- Covers the root of a toy's folding neck and holds it to the body's roof; children snap it on and off, at 30 N or less.
- Datum: the roof (z = 0); x runs backward from the front axle.
- Roof: flat from x = 6.0 to 48.8 and y = ±14.6. Two pegs at x = 32.5, y = ±7, 3 mm in diameter, 4 high, notched 0.5 deep on their outer sides from z = 0.8 to 2.3.
- Neck's foot: 9.2 long, 14 wide, standing on the roof, its cheeks 9.0 high, its two side latches 14.9 across and 11.8 high, with the pivot at x = 42.3, z = 6.
- Link: 4 thick, 6 wide, 29.6 long. It must swing from 27° to 57° above level, forward, and stop there.
- The folded head rests at z = 14.5; its two latches, 14.9 across at x ≈ 20, dip 0.8 below that.
- A 10 N finger at the link's far end may unsnap the cover, not break it. 100,000 a year.

Moulded in ABS, this is a box 41 × 26 × 14.5 mm with 1.5 mm walls. Its top is the head's rest.

Two fingers hang from the ceiling and snap into the pegs' notches. Each is 1.6 mm thick and bends 0.45 mm about 11 mm from its root: 1.5 × 1.6 × 0.45 / 11² = 0.9% strain, which ABS takes again and again. Their ramps should let go at about 25 N, still to be tested. Stiff channels beside them locate the cover, so the fingers only hold.

A pocket encloses the foot with 0.1 mm to spare on each side, and two ribs 0.1 mm above its cheeks keep it on the roof. The link passes through a slot whose rear end is sloped to meet it flat at 57°. There the finger presses with about 10 × 29.6 / 7.7 = 38 N at the top edge. A 6 × 16 mm gap in the top clears the head's latches.

CAD program (build123d, mm):

```python
"""Neck cover."""

from math import atan2, degrees, radians, sin, tan
from build123d import *

FINE_DRAFT = 0.6
SLIP = 0.1
BARB = 0.45
PEG_D = 3  # the kit's pegs, pins and sockets
FLOAT = 0.2
BODY_TOP = 48
COVER_PEG = (32.5, 7)
NOTCH_DEPTH, NOTCH_Z, NOTCH_HOLD = 0.5, (0.8, 2.3), 0.3  # the notch in each, for the neck cover's finger, and the run of its ramp
COVER_FRONT, COVER_REAR, COVER_Y, COVER_BEVEL, COVER_H, COVER_WALL = 6.5, 47.5, 13, (4, 3.5), 14.5, 1.5
FRONT_SLOT_Z, FRONT_SLOT = 12, (9, 1.6)
FOOT_FRONT = 5.6
FOOT_BACK = 3.6
FOOT_W = 14
FOOT_DEPTH = 6
POCKET_WALL = 1.2
LATCH_W = 4.2
NECK_PIVOT = (COVER_REAR - COVER_WALL - SLIP - FOOT_BACK, BODY_TOP + FOOT_DEPTH)
HEAD_PIVOT = (16, 67.5)
NECK_LIFT = 30
LINK_ANGLE = degrees(atan2(HEAD_PIVOT[1] - NECK_PIVOT[1], HEAD_PIVOT[0] - NECK_PIVOT[0]))
LINK_W = 6
LINK_T = 4
FINGER_W, FINGER_T, LATCH_GAP = 4.4, 1.6, (6, 16)  # the cover's snap fingers, and its gap for the head's latches


def cover_outline(inset=0):
    bevel_x, bevel_y = COVER_FRONT + COVER_BEVEL[0], COVER_Y - COVER_BEVEL[1]
    with BuildSketch() as outline:
        Polygon((COVER_FRONT, -bevel_y), (bevel_x, -COVER_Y), (COVER_REAR, -COVER_Y), (COVER_REAR, COVER_Y), (bevel_x, COVER_Y), (COVER_FRONT, bevel_y), align=None)
        if inset:
            offset(amount=-inset, kind=Kind.INTERSECTION)
        fillet(outline.vertices(), 0.6 if inset else 1)
    return outline.sketch


def cover_notch():
    """The wide notch in the front of the neck cover's rim."""
    with BuildPart() as notch:
        with BuildSketch(Plane.YZ.offset(COVER_FRONT - 1)):
            Trapezoid(13, 3, 80, align=(Align.CENTER, Align.MIN))
        extrude(amount=COVER_WALL + 1.6)
    return notch.part


def peg_way():
    """Round a right peg at the origin: the way down through the neck cover's top that frees the finger's barb"""
    with BuildPart() as way:
        with BuildSketch(Plane.XY.offset(NOTCH_Z[1] - SLIP / 2)):
            Rectangle(PEG_D + SLIP, PEG_D + SLIP)
        extrude(amount=COVER_H, taper=-FINE_DRAFT)
    return way.part


def peg_socket():
    """Round a right peg at the origin: a stiff channel that locates the cover and runs into the wall of the foot's pocket, and a finger that hangs from its ceiling and snaps into the notch.
    The finger bends 0.45 at 0.9% of strain; the two go on with about 8 N and come off with about 25 N"""
    half, top, crest, way = (PEG_D + SLIP) / 2, COVER_H - COVER_WALL + 0.1, NOTCH_Z[1] - SLIP / 2, peg_way()
    tip = PEG_D / 2 - NOTCH_DEPTH + SLIP / 2
    with BuildPart() as socket:
        with BuildSketch(Plane.XY.offset(FLOAT)):
            with Locations((0, 0.2)):
                Rectangle(2 * (half + COVER_WALL), half + POCKET_WALL + 0.2, align=(Align.CENTER, Align.MAX))
        extrude(amount=top - FLOAT, taper=-FINE_DRAFT)
        with BuildSketch(Plane.XY.offset(FLOAT + BARB)):
            Rectangle(2 * half, 2 * half)
        extrude(amount=-2 * BARB, taper=-35, mode=Mode.SUBTRACT)
        with BuildSketch(Plane.XY.offset(FLOAT)):
            with Locations((0, half + SLIP / 2)):
                Rectangle(FINGER_W, FINGER_T, align=(Align.CENTER, Align.MIN))
        extrude(amount=top - FLOAT, taper=-FINE_DRAFT)
        add(way, mode=Mode.SUBTRACT)
        Box(2 * half, 2 * half, crest, align=(Align.CENTER, Align.CENTER, Align.MIN), mode=Mode.SUBTRACT)
        with BuildSketch(Plane.YZ):
            Polygon((half + 0.3, FLOAT + 0.3), (tip, crest - 0.3), (tip, crest), (half + 0.3, crest + (half + 0.3 - tip) * NOTCH_HOLD / NOTCH_DEPTH), align=None)
        extrude(amount=1.2, both=True)
    return socket.part


def cover_openings():
    """The ways through the cover's top: the link's slot, whose rear end stops the link, and the gap for the head's latches"""
    ceiling, lean = COVER_H - COVER_WALL, radians(LINK_ANGLE - NECK_LIFT)

    def stop(z):
        return NECK_PIVOT[0] + LINK_W / 2 / sin(lean) + (z - FOOT_DEPTH) / tan(lean), z

    front, land = HEAD_PIVOT[0] - LINK_W / 2 - 0.5, stop(COVER_H - 0.4)
    with BuildPart() as ways:
        with BuildSketch(Plane.XZ):
            Polygon((front, ceiling - 0.5), stop(ceiling - 0.5), land, (land[0], COVER_H), (front, COVER_H), align=None)
        extrude(amount=LINK_T / 2 + 0.4, both=True)
        with BuildSketch(Plane.XY.offset(COVER_H)):
            with Locations((HEAD_PIVOT[0] + FOOT_FRONT - LATCH_W / 2 + 0.3, 0)):
                RectangleRounded(*LATCH_GAP, 0.6)
        extrude(amount=-COVER_WALL - 0.5)
    return ways.part


COVER_PEG_PLACES = [Location((COVER_PEG[0], side * COVER_PEG[1]), 90 - 90 * side) for side in (-1, 1)]

outline, hollow, ways, notch, socket, way = cover_outline(), cover_outline(COVER_WALL), cover_openings(), cover_notch(), peg_socket(), peg_way()
ceiling, front = COVER_H - COVER_WALL, NECK_PIVOT[0] - FOOT_FRONT - SLIP
latch_room = FOOT_W + 2 * BARB + 0.6
with BuildPart() as cover:
    extrude(outline, amount=COVER_H, taper=FINE_DRAFT)
    fillet(cover.edges().group_by(Axis.Z)[-1], 0.6)
    extrude(hollow, amount=ceiling, taper=FINE_DRAFT, mode=Mode.SUBTRACT)
    with Locations(COVER_PEG_PLACES):
        add(way, mode=Mode.SUBTRACT)
        add(socket)
    # pocket that shuts the lower neck foot in against the body's top, with two ribs that hold it down
    with BuildSketch(Plane.XY.offset(FLOAT)):
        with Locations((front - POCKET_WALL, 0)):
            Rectangle(COVER_REAR - 0.8 - front + POCKET_WALL, latch_room + 2 * POCKET_WALL, align=(Align.MIN, Align.CENTER))
    extrude(amount=ceiling, taper=-FINE_DRAFT)
    with BuildSketch():
        with Locations((front, 0)):
            Rectangle(FOOT_FRONT + FOOT_BACK + 2 * SLIP, FOOT_W + 2 * SLIP, align=(Align.MIN, Align.CENTER))
            Rectangle(LATCH_W + 0.8, latch_room, align=(Align.MIN, Align.CENTER))
            Rectangle(2 * POCKET_WALL + 1, LINK_T + 1.1)
    extrude(amount=ceiling, taper=FINE_DRAFT, mode=Mode.SUBTRACT)
    with BuildSketch(Plane.XY.offset(FOOT_DEPTH + LINK_W / 2 + SLIP)):
        with Locations([(NECK_PIVOT[0] - 2, side * (LINK_T / 2 + 1.1)) for side in (-1, 1)]):
            Rectangle(FOOT_BACK + 2.4, 1.1, align=(Align.MIN, Align.CENTER))
    extrude(amount=ceiling - FOOT_DEPTH - LINK_W / 2, taper=-FINE_DRAFT)
    add(ways, mode=Mode.SUBTRACT)
    add(notch, mode=Mode.SUBTRACT)
    with BuildSketch(Plane.YZ.offset(COVER_FRONT - 1)):
        with Locations((0, FRONT_SLOT_Z)):
            Rectangle(*FRONT_SLOT)
    extrude(amount=COVER_WALL + 1.6, mode=Mode.SUBTRACT)

result = cover.part
```
